Four motor cables leave a robot's hollow forearm through a slot in its side. This part guards them there against knocks and weld spatter. It need not be watertight, since the cables are sheathed. Lengths run forward from the elbow axis, heights out from the forearm's own axis.

- Seat: a flat pad at height 101 mm, from 284 to 618 mm and 82 mm wide.
- M6 threads in the pad: one at 296 mm on the centre line, and pairs at 480 and 590 mm, 32 mm to each side.
- Cable slot: 496 to 574 mm, 44 mm wide.
- The cables rise from the slot and run forward side by side, 34 mm wide and 8 mm thick, centred at height 137 mm.
- At 618 mm they pass under the next cover, whose top is at 152 mm.

The forearm rolls up to 300° each way. Yearly need: 1,500.

A deep shell with one open side draws straight out of a metal die, so at this volume the cover is gravity die cast in aluminium A356. The walls are 5 mm, the draft is 3°, and only the rim is faced.

It covers the pad to within 1 mm of its edge, 332 × 80 mm, and rises 51 mm to height 152 mm, level with the next cover. Inside, the ceiling is at 147 mm, 6 mm above the cables. A notch through the front wall, 40 mm wide and open at the rim, lets the cables run on. Because it is open at the rim, the cover can be set over cables already in place.

Five bosses take M6 screws. Their heads sit 27 mm above the rim in pockets 24 mm deep, so nothing stands out to catch a hose as the forearm rolls. The pockets open to the side, which keeps them easy to cast and lets water run out. An 11 mm radius rounds the top edge.

The part in CadQuery (millimetres):

```python
"""Arm cover. x runs forward from the elbow axis, y and z start at the forearm's own axis, and heights run toward -y."""

import math
import cadquery as cq

COVER_STOCK, COVER_DRAFT = 1.5, 3  # of die castings
CLEARANCE = 6.6
CAP_HEAD = 10  # ISO 4762: head

ARM_COVER_Y, ARM_HATCH = -101, (285, 617, 40, 16)
GRIP = 27
SEAT = ARM_COVER_Y - GRIP
ARM_COVER_SCREWS = [(296, 0), (480, 32), (480, -32), (590, 32), (590, -32)]
TOP, EDGE, WALL = -152, 11, 5
PARTING = ARM_COVER_Y + COVER_STOCK
CEILING = TOP + WALL
CABLE_WAY = 20
CABLE_WAY_Y = -146


def polar(r, degrees):
    return r * math.cos(math.radians(degrees)), r * math.sin(math.radians(degrees))


def block(x0, x1, half, r, top):
    """A drafted block with round corners, from the parting to its top."""
    sketch = cq.Sketch().rect(x1 - x0, 2 * half).vertices().fillet(r)
    return (
        cq.Workplane("XZ", origin=((x0 + x1) / 2, PARTING, 0))
        .placeSketch(sketch)
        .extrude(PARTING - top, taper=COVER_DRAFT)
    )


def pocket(x, z, grow, start):
    """Room for a head, open to the side where it lies near the edge."""
    x0, _, half, _ = ARM_HATCH
    if z == 0:
        outward, gap = (-1, 0, 0), x - x0
    else:
        outward, gap = (0, 0, math.copysign(1, z)), half - abs(z)
    r = CAP_HEAD / 2 + 1.2 + grow
    mouth, run = r + 3, gap + 6
    angle = math.degrees(math.acos((r - mouth) / run))
    mx, my = polar(mouth, angle)
    return (
        cq.Workplane(cq.Plane((x, start, z), outward, (0, -1, 0)))
        .moveTo(*polar(r, angle))
        .threePointArc((-r, 0), polar(r, -angle))
        .lineTo(run + mx, -my)
        .threePointArc((run + mouth, 0), (run + mx, my))
        .close()
        .extrude(start - (TOP - 15), taper=-COVER_DRAFT)
    )


# A die-cast shell, from its rim to its top, with a pocket for each screw head
x0, x1, half, corner = ARM_HATCH
shell = block(x0, x1, half, corner, TOP).faces("<Y").edges().fillet(EDGE)

# A round cast boss with draft
lug_d, lug_height = CAP_HEAD + 5, GRIP + COVER_STOCK
lug = (
    cq.Workplane(
        obj=cq.Solid.makeCone(
            lug_d / 2 + 0.05 * lug_height,
            lug_d / 2,
            lug_height,
            cq.Vector(0, PARTING, 0),
            cq.Vector(0, -1, 0),
        )
    )
    .faces("<Y")
    .edges()
    .fillet(1.5)
)
for x, z in ARM_COVER_SCREWS:
    shell = shell.union(lug.translate((x, 0, z)))
for x, z in ARM_COVER_SCREWS:
    shell = shell.cut(pocket(x, z, 0, SEAT))

room = (
    block(x0 + WALL, x1 - WALL, half - WALL, corner - WALL, CEILING)
    .faces("<Y")
    .edges()
    .fillet(EDGE - WALL)
)
for x, z in ARM_COVER_SCREWS:
    room = room.cut(pocket(x, z, 4, PARTING))

# A way for the cables through an end wall
room = room.union(block(560, 625, CABLE_WAY, 3, CABLE_WAY_Y))

# The sealing face is milled
face = (
    cq.Workplane("XZ", origin=((x0 + x1) / 2, ARM_COVER_Y, 0))
    .rect(x1 - x0 + 40, 2 * half + 40)
    .extrude(-6)
)

holes = (
    cq.Workplane("XZ", origin=(0, SEAT, 0))
    .pushPoints(ARM_COVER_SCREWS)
    .circle(CLEARANCE / 2)
    .extrude(-(GRIP + 1))
)

result = shell.cut(room).cut(face).cut(holes)
```
